- Sits between a turning nut and a post on a caliper's adjusting screw, and takes the nut's thrust.
- Datum: the post's axis, measured outward along the screw.
- Post: a 7 mm cylinder, so its side is at 3.5 mm. It has a 3.9 mm cross bore for the 3.5 mm screw.
- Nut: a flat-ended neck, 7 mm in diameter, starting at 8.5 mm.
- The caliper leg lies beside the washer. Its flat back is 4 mm from the screw's axis and its edge is at 3.9 mm. The leg tilts up to 37° about the post, which brings the edge further out.
- Thrust: up to 400 N.
- Oil and chips; 2,000 needed each year.

The leg's back decides the shape. A plain 9 mm washer would reach 4.5 mm from the screw's axis and foul the leg by 0.5 mm.

The end against the post is therefore 6.5 mm across, 0.75 mm clear of the leg's back. From there it widens as a cone over 3.8 mm to a 9 mm rim, 1.2 mm long. By the time the cone is wide enough to touch, it is past the leg's edge, even at 37°. The rim gives the 7 mm neck a full flat face to turn on.

The washer is 5 mm long and fills the space between post and nut. Its 3.9 mm bore slides freely over the thread. It is turned nose first from free-cutting steel, drilled, parted and blackened, with a 0.3 mm chamfer on the rim.

CAD program (CadQuery, mm):

```python
"""Washer. Z runs outward along the screw; z = 0 is the end against the post, 3.5 mm from the post's axis."""

import cadquery as cq

EDGE = 0.3  # chamfer on turned pieces
BORE = 3.9  # slides on the screw
WASHER_D, WASHER_NOSE, WASHER_L, WASHER_RIM = 9, 6.5, 5, 1.2

washer = (
    cq.Workplane("XZ")
    .polyline([
        (0, 0),
        (WASHER_NOSE / 2, 0),
        (WASHER_D / 2, WASHER_L - WASHER_RIM),
        (WASHER_D / 2, WASHER_L),
        (0, WASHER_L),
    ])
    .close()
    .revolve(360, (0, 0), (0, 1))
    .faces(">Z").edges().chamfer(EDGE)
    .faces(">Z").workplane().hole(BORE)
)

result = washer
```
